In a small air cylinder, a plug must guide the 2.96 mm piston rod through 2.1 mm strokes, three times a second, and seal the front chamber at up to 0.7 MPa without lubrication in the air. Taking the step in the body as datum, the bore behind it is 6.4 mm, opening to 7.0 mm at the step in a 20° cone 0.8 mm long, and the seat ahead of it 7.5 mm; the front chamber's air comes through a 0.8 mm hole in the bore's wall, centred 3 mm behind the step, which must stay open; the piston's bumper, 4.4 mm across, lands 2.9 mm behind the step with up to 19.8 N, and a threaded ring with a 3.5 mm bore bears on the front, anywhere from 2 to 3 mm ahead of the step. It carries a 5 × 0.8 O-ring against the bore and a 3 × 6 × 2 mm U-cup on the rod, which the ring keeps in; 10,000 are needed a year.

Brass C360 suits a stainless rod that slides with little grease, and it turns cleanly. Everything is round, so it is a lathe part, nickel plated; the rod's bore is reamed to size after plating, so that the rod runs on brass.

The spigot is 6.34 mm, a 0.06 mm play in the bore, and the 7.4 mm flange lands on the step. The rear face is 2.9 mm behind it, where the bumper must stop. There the spigot reaches 0.3 mm over the air hole, and a 0.4 mm chamfer on its rear edge keeps the hole open. The O-ring's groove has a 5.14 mm floor, which leaves 0.63 mm for a 0.8 mm cord, about 20 % of squeeze. It lies 1.0 to 2.1 mm behind the step, between the cone and the air hole.

The rod runs in a 3.0 mm bore about 3.1 mm long. The U-cup's pocket opens to the front, 6 mm across and 2.2 mm deep, so the 2 mm seal is not crushed by the ring. A 20° cone leads its lip in. Overall length is 5.5 mm, which puts the front 2.6 mm ahead of the step.

The model, in OpenSCAD:

```openscad
// Holder: Z runs forward along the bore from the holder's rear face, so the body's step is at Z = 2.9.
//
// HOLDER_Z and SEAT_Z place that rear face and the step from the rear face of the body.

$fn = 96;

HOLDER_BORE = 6.4;
LEAD_IN_ANGLE = 20;
SEAT_Z = 14.2;
PLUG_PLAY = 0.06;
ROD_BORE = 3;
ROD_SEAL_D = 6;
ROD_SEAL_POCKET = 2.2;
GASKET_GROOVE_W = 1.1;
GASKET_GLAND = 0.63;
HOLDER_Z = 11.3;
HOLDER_LEN = 5.5;
HOLDER_FLANGE_D = 7.4;
HOLDER_GROOVE_Z = 0.8;
HOLDER_CHAMFER = 0.4;
POCKET_LEAD = 0.2;  // the cone into the rod seal's pocket
POCKET_LEAD_LEN = POCKET_LEAD / tan(LEAD_IN_ANGLE);
BREAK = 0.1;

// A solid of revolution about Z from [diameter, z] corners.
module turned(profile) {
    rotate_extrude()
        polygon([for (p = profile) [p[0] / 2, p[1]]]);
}

spigot = HOLDER_BORE - PLUG_PLAY;
floor_d = HOLDER_BORE - 2 * GASKET_GLAND;
flange_z = SEAT_Z - HOLDER_Z;
groove_end = HOLDER_GROOVE_Z + GASKET_GROOVE_W;
pocket_z = HOLDER_LEN - ROD_SEAL_POCKET;

turned([
    [ROD_BORE + 4 * BREAK, 0],
    [spigot - 2 * HOLDER_CHAMFER, 0],
    [spigot, HOLDER_CHAMFER],
    [spigot, HOLDER_GROOVE_Z],
    [floor_d, HOLDER_GROOVE_Z],
    [floor_d, groove_end],
    [spigot, groove_end],
    [spigot, flange_z],
    [HOLDER_FLANGE_D, flange_z],
    [HOLDER_FLANGE_D, HOLDER_LEN - BREAK],
    [HOLDER_FLANGE_D - 2 * BREAK, HOLDER_LEN],
    [ROD_SEAL_D + 2 * POCKET_LEAD, HOLDER_LEN],
    [ROD_SEAL_D, HOLDER_LEN - POCKET_LEAD_LEN],
    [ROD_SEAL_D, pocket_z],
    [ROD_BORE, pocket_z],
    [ROD_BORE, 2 * BREAK]
]);
```
